- Keeps a strapped-on battery from sliding on the deck of a racing quadcopter.
- Datum: deck centre, x to the tail, y to the side.
- The deck is 34 mm wide. Between x = ±8.5 it narrows to 26 mm, where the strap goes round.
- Windows in the deck stay open: an X-shaped one within x ±8.3 and y ±7.5, and a V-shaped one at each end, whose near edges run from (±9.5, 0) to (±15.5, ±10).
- Screw heads, 5.7 mm across and 1.65 mm high, stand at (±26, ±16). The battery must not rest on them.
- The battery and a camera press with about 30 N, shared with a second pad.
- Outdoor use, sun and dust; 6,000 a year.

The pad has to grip and to lift the battery over the screw heads. I press it in EPDM, which stands sun and weather, in a shut mould with the tread upward. At 3 mm thick it holds the battery 1.35 mm above the heads before it is squeezed.

The outline uses the deck that is left over. It spans 45.1 × 33.2 mm, stays 0.4 mm inside the deck's long edges and follows the narrow waist, so the strap bears on the deck and not on a rubber lip. Each end is notched to a V, just short of the deck's window, and the X is cut right through. About 1 mm separates the pad from each screw head.

Grooves 0.9 mm wide and 0.6 mm deep, 2 mm apart, cross the top at 40 degrees, so there are edges against sliding both lengthwise and sideways. The underside is plain for bonding.

The model, in build123d:

```python
"""Front battery pad."""

import math
from build123d import *

PAD_T = 3


def both_sides(half):
    """Corners (x, y, radius) of one side, followed by their mirror image about the x axis."""
    return half + [(x, -y, r) for x, y, r in reversed(half) if y]


def turned_end(corners):
    return [(-x, y, r) for x, y, r in reversed(corners) if x]


CROSS_HALF = [(3, 0, 0.5), (8.3, 7.5, 1.1), (3, 7.5, 1.1), (0, 3.4, 0.5)]
CROSS = both_sides(CROSS_HALF + turned_end(CROSS_HALF))
PAD_WING = [(9.3, 0, 1), (15.3, 10.2, 1), (21.3, 11.2, 1), (22.6, 13.2, 0.6), (21.8, 16.6, 0.8), (11.7, 16.6, 1), (8.7, 12.8, 1)]
FRONT_PAD = both_sides(PAD_WING + turned_end(PAD_WING))
TREAD_PITCH, TREAD_W, TREAD_DEPTH, TREAD_ANGLE = 2, 0.9, 0.6, 40


def outline(corners, plane=Plane.XY):
    """The face within straight lines from corner to corner, each corner rounded by its third number."""
    if sum(a[0] * b[1] - a[1] * b[0] for a, b in zip(corners, corners[1:] + corners[:1])) < 0:
        corners = corners[::-1]
    points = [Vector(x, y) for x, y, _ in corners]
    ends = []
    for k, (p, (_, _, radius)) in enumerate(zip(points, corners)):
        back, on = (points[k - 1] - p).normalized(), (points[(k + 1) % len(points)] - p).normalized()
        half = math.acos(back.dot(on)) / 2
        reach = radius / math.tan(half)
        ends.append((p + back * reach, p + (back + on).normalized() * (radius / math.sin(half) - radius), p + on * reach))
    with BuildSketch(plane) as sketch:
        with BuildLine():
            for k, (start, middle, end) in enumerate(ends):
                assert (start - ends[k - 1][2]).dot(points[k] - points[k - 1]) > 0, f"no room for the radius at {corners[k]}"
                Line(ends[k - 1][2], start)
                if corners[k][2]:
                    ThreePointArc(start, middle, end)
        make_face()
    return sketch.sketch.face()


def level(z):
    return Plane.XY.offset(z)


corners = FRONT_PAD
windows = [CROSS]

with BuildPart() as pad:
    extrude(outline(corners), PAD_T)
    for window in windows:
        extrude(outline(window), PAD_T, mode=Mode.SUBTRACT)
    with BuildSketch(level(PAD_T).rotated((0, 0, TREAD_ANGLE))):
        with GridLocations(0, TREAD_PITCH, 1, 61):
            Rectangle(160, TREAD_W)
    extrude(amount=-TREAD_DEPTH, mode=Mode.SUBTRACT)

result = pad.part
```
